Along the near side of an underwater robot's hull, this block adds at least 40 N of lift in water and stays sound at 27.4 m. Measure sideways from the hull's centre line, lengthwise from its middle and upwards from the floor. A foam block above it ends in a flat face at 395 mm, to which it is bonded; two pins of 8 x 30 mm locate it, at x -205 and 35, 150 mm out, and reach 15 mm down. The lid is 115 mm out. Its flange reaches 133 mm out and 353 mm up, with screw heads to 358 mm. Lifting ropes 6 mm thick rise at x -90 and 250, 154 mm out. Taut, the one at 250 leans towards the hull's middle: it is at about x 220 when 282 mm up, and at 195 when 395 mm up. A thruster's top is at 250 mm, and others begin at x ±257. Their brackets, up to 142 mm out with their screws, reach further: the first one's to 267 mm up, the others' to x ±240, at most 281 mm up. The robot passes a 610 mm hole centred 220 mm up. Six a year.

The space is a strip between the flange and the manway's circle. I fill it from 282 to 395 mm up, which leaves 32 mm over the thruster and 15 mm over its bracket, and from x -234 to 242. The outside follows a 190 mm arc and is 250 mm out at its widest.

The inside is stepped. It stands 135 mm out beside the flange, 2 mm clear. Above 362 mm it comes in to 117 mm, over the screw heads. Two ways, 100 and 90 mm long, are cut back to 160 mm out, so a rope has 3 mm beside it, and the outer band runs on unbroken past them.

That leaves about 5.5 litres. At 150 kg/m³ it lifts 5.5 x 0.85 x 9.81 = 46 N. The foam is rigid and closed-cell, milled from a sawn block and painted, with 3 mm radii on its exposed outer edges. Two 8.1 mm holes, 15 mm deep, take the pins and hold it in place while the bond sets.

CAD program (CadQuery, mm):

```python
"""Near skirt."""

import math

import cadquery as cq

FOAM_X, FOAM_R, FOAM_FLAT, FOAM_TOP = (-234, 242), 190, 60, 500  # the whole foam's outline: two arcs, each beside a flat top; this block is cut from one arc
FOAM_SEAM = 395
FOAM_HEM = 282
FOAM_EDGE = 3
FOAM_IN = 117
FOAM_RELIEF = 135
FOAM_STEP = 362
WINDOW_X = (-148, -48)
NOTCH_X = 152
ROPE_WAY = 160
FOAM_DOWELS, FOAM_DOWEL = [(-205, 150), (35, 150)], (8, 30)


def arch_y(z):
    """How far out the foam's arc is at a height."""
    return FOAM_FLAT + math.sqrt(FOAM_R**2 - (z - FOAM_TOP + FOAM_R) ** 2)


def make_near_skirt():
    skirt = (
        cq.Workplane("YZ", origin=(FOAM_X[0], 0, 0))
        .moveTo(-arch_y(FOAM_HEM), FOAM_HEM)
        .threePointArc((-FOAM_FLAT - FOAM_R, FOAM_TOP - FOAM_R), (-arch_y(FOAM_SEAM), FOAM_SEAM))
        .lineTo(-FOAM_IN, FOAM_SEAM)
        .lineTo(-FOAM_IN, FOAM_STEP)
        .lineTo(-FOAM_RELIEF, FOAM_STEP)
        .lineTo(-FOAM_RELIEF, FOAM_HEM)
        .close()
        .extrude(FOAM_X[1] - FOAM_X[0])
    )
    # The edges of the arched outside, but for its bonded seam
    skirt = skirt.faces("%CYLINDER").edges("not >Z").fillet(FOAM_EDGE)
    for x0, x1 in (WINDOW_X, (NOTCH_X, FOAM_X[1])):  # ways for the bridle
        way = cq.Workplane("XY").box(x1 - x0, ROPE_WAY, FOAM_SEAM - FOAM_HEM, centered=False)
        skirt = skirt.cut(way.translate((x0, -ROPE_WAY, FOAM_HEM)))
    dowels = (
        cq.Workplane("XY", origin=(0, 0, FOAM_SEAM))
        .pushPoints([(x, -y) for x, y in FOAM_DOWELS])
        .circle((FOAM_DOWEL[0] + 0.1) / 2)
        .extrude(-FOAM_DOWEL[1] / 2)
    )
    return skirt.cut(dowels)


result = make_near_skirt()
```
